- Closes the mouth of a stator slot once the coil is in, so that no wire can fall out against the rotor or touch the earthed tooth tips. The winding is at 220 V.
- All radii count from the motor's axis. The rotor surface is at 29.7 mm, the stator bore at 30 mm.
- The slot's mouth is 2 mm wide and runs from 30 to 31 mm. Behind it the slot is lined with insulating film.
- Between the linings it is 3.8 mm wide at 31 mm and 4.7 mm at 34.5 mm.
- The core is 45 mm long, and the linings stand out 3 mm at each end.
- Wires fill the slot behind and press towards the mouth. Varnish is applied afterwards.
- 288,000 a year, 24 to a motor.

The wires push towards a 2 mm gap with the rotor just beyond it. A strip wider than the gap, slid in from the end of the core, cannot come out through it.

I make it from polyester film 0.25 mm thick, cut as a rectangle and bent to a U with its round back to the mouth. A flat strip would leave its two edges beside the linings as gaps for a wire. The legs of the U run up inside the linings to 34.5 mm, an overlap of 3.5 mm, and the wires press them outwards. Bent film also tries to open, which helps to hold it until the varnish sets.

The back of the U comes to 30.8 mm from the axis. That is 0.8 mm behind the stator bore, so it stays clear of the rotor. The length is 51 mm, the same as the linings, so wire and core are kept apart right to the ends.

The model, in FreeCAD:

```python
"""Slot wedge."""

from math import cos, pi, sin

import FreeCAD as App
import Part
from FreeCAD import Vector

CORE_L = 45
SLOTS = 24
TOOTH_W = 3.8
SLOT_START = 31
SLOT_CENTRE = 39.5
LINER_T, CUFF, WEDGE_LAP, WEDGE_T, WEDGE_CENTRE = 0.25, 3, 3.5, 0.25, 33


def pear(count, tooth, foot_x, head_x):
    """One of so many slots between parallel teeth, round at both ends."""
    side = pi / count
    foot, head = (x * sin(side) - tooth / 2 for x in (foot_x, head_x))
    (x0, y0), (x1, y1) = ((x - r * sin(side), r * cos(side)) for x, r in ((foot_x, foot), (head_x, head)))
    a, b = Vector(x0, y0, 0), Vector(x0, -y0, 0)
    c, d = Vector(x1, -y1, 0), Vector(x1, y1, 0)
    inner = Part.Arc(a, Vector(foot_x - foot, 0, 0), b)
    outer = Part.Arc(c, Vector(head_x + head, 0, 0), d)
    edges = [inner, Part.LineSegment(b, c), outer, Part.LineSegment(d, a)]
    return Part.Face(Part.Wire([e.toShape() for e in edges]))


def inside_liner(inset):
    return pear(SLOTS, TOOTH_W + 2 * (LINER_T + inset), WEDGE_CENTRE, SLOT_CENTRE)


length = CORE_L + 2 * CUFF
wedge = inside_liner(0).extrude(Vector(0, 0, length))
wedge = wedge.cut(inside_liner(WEDGE_T).extrude(Vector(0, 0, length)))
wedge = wedge.common(Part.makeBox(SLOT_START + WEDGE_LAP, 2 * TOOTH_W, length, Vector(0, -TOOTH_W, 0)))

result = wedge
Part.show(result)
```
